An incubator's inner glass door closes against a seal round the chamber mouth. The same seal must close the gap between the hot chamber and the cool front frame, and cover the fibre insulation between them.

Datum is the front frame's outer face, at the centre of the mouth. All openings are concentric:

| Neighbour | Opening, mm | Corner, mm | Behind datum, mm |
|---|---|---|---|
| Frame | 604 x 644 | 92 | 0 to 2 |
| Fibre | 580 x 620 | 80 | 2 to 18 |
| Chamber flange | 560 x 600 | 70 | 18 |

The flange's inner edge is rounded by 6 mm. The shut glass has its rear face 7 mm in front of the datum and measures 600 x 640 mm. The seal should push it out with about 50 N in all. On the frame, a door catch starts 307.5 mm left of centre.

Chamber air is humid, at 37 °C and up to 5 mbar; sterilising takes it to 180 °C. Users wipe with 70 % ethanol. Quantity: 1,500 a year.

One ring does three jobs: it seals the glass, bridges chamber and frame, and hides the fibre. Silicone bears 180 °C and ethanol and carries little heat to the frame. Compression moulding makes the closed ring without a joint.

A web about 3 mm thick runs 18 mm back to the chamber flange. It lands 7 mm outside the mouth, just clear of the rounded edge, and covers the fibre's cut face.

On the frame, a flange reaches 27 mm outside the mouth, which leaves 0.5 mm to the catch and 5 mm of face to bond. A rib 1.5 mm wide and 2 mm deep drops into the frame's opening and centres the ring.

The lip stands 10.3 mm high when free, so the glass bends it by 3.3 mm and it follows uneven gaps. It tapers from about 1.5 to 0.9 mm to stay soft; the 50 N is to be tested. It leans inward, so pressure in the chamber pushes it against the glass.

CAD program (FreeCAD, mm):

```python
"""Glass seal."""

import FreeCAD as App
import Part
from FreeCAD import Vector

FRAME_T = 2
ROOM_W = 560
ROOM_H = 600
ROOM_R = 70
BREAK_T = 8
BREAK_LAYERS = 2
BREAK_CLEAR = 10
FRAME_CLEAR = 22
MOUTH_Y = FRAME_T + BREAK_LAYERS * BREAK_T

GLASS_SEAL = [(7, -MOUTH_Y), (BREAK_CLEAR, -MOUTH_Y), (9.5, 0), (FRAME_CLEAR - 1.5, 0), (FRAME_CLEAR - 1.5, -FRAME_T), (FRAME_CLEAR, -FRAME_T), (FRAME_CLEAR, 0), (27, 0), (27, 1.5), (9.5, 2),
              (2.2, 10.3), (1.5, 9.7), (7, 2.5)]
section = GLASS_SEAL
length = ROOM_W
width = ROOM_H
r = ROOM_R

origin = Vector(0, 0, 0)
z_axis = Vector(0, 0, 1)
corner_center = Vector(length / 2 - r, -(width / 2 - r), 0)

points = [Vector(length / 2 + u, -(width / 2 - r), z) for u, z in section]
start = Part.Face(Part.makePolygon(points + points[:1]))

# One long side, one short side and the two corners beside the short side
side = start.extrude(Vector(0, width - 2 * r, 0))
corner = start.revolve(corner_center, z_axis, -90)
end = start.rotated(corner_center, z_axis, -90).extrude(Vector(-(length - 2 * r), 0, 0))
half = [side, corner, end, corner.mirror(origin, Vector(1, 0, 0))]

# The other half is the same, turned about the centre
other_half = [piece.rotated(origin, z_axis, 180) for piece in half]

result = half[0].multiFuse(half[1:] + other_half).removeSplitter()
Part.show(result)
```
